Stacked battery modules of 40 kg are locked together at the back by two links, each joining an M4 screw 15 mm below the lower module's top to one 15 mm above the upper module's underside. Taking the lower screw as datum, the second is 30 mm above it, but the upper module may sit 0.5 mm to either side; until then the link hangs from the lower screw, must not rise above the module's top, and is swung up by hand. If someone lifts the upper module while it is still locked to the one below, each link takes 40 x 9.81 / 2 = 196 N; they live in garages and sheltered yards, and 60,000 are needed a year.

A flat link with two holes is all the joint asks for, so it is blanked from 1.9 mm DC01 steel and powder coated against damp.

The holes are 30 mm apart and 5 mm wide. That gives each M4 screw 0.5 mm all round, 1 mm over the pair, so the second screw still finds its thread when the upper module sits 0.5 mm to one side.

The plate is 24 x 48 mm and reaches 9 mm past each hole. Hanging down, it therefore ends 6 mm below the module's top and cannot foul the next module as it is lowered. Both ends are alike, so it fits either way up.

With 196 N the section beside a hole sees 196 / (19 x 1.9) = 5.4 MPa, and the screw bears on the hole's edge with 196 / (4 x 1.9) = 26 MPa. Corners are rounded to 5 mm and edges tumbled, because installers turn it with their fingers.

The part in OpenSCAD (millimetres):

```openscad
// Tier plate. Hangs down as delivered; once the next tier is seated, it is swung up and takes that tier's lower screw.
// The origin is midway between the holes; with the plate swung up, the lower module's screw is at y = -15.

$fn = 96;

CLEAR_4 = 4.5;
TIER_EDGE = 15;
TIER_SIZE = [24, 48];
TIER_T = 1.9;
radius = 5;
holes = [[0, -TIER_EDGE], [0, TIER_EDGE]];
d = CLEAR_4 + 0.5;

module rectangle_rounded(size, radius) {
    offset(r = radius)
        square([size[0] - 2 * radius, size[1] - 2 * radius], center = true);
}

linear_extrude(height = TIER_T)
    difference() {
        rectangle_rounded(TIER_SIZE, radius);
        for (p = holes)
            translate(p)
                circle(d = d);
    }
```
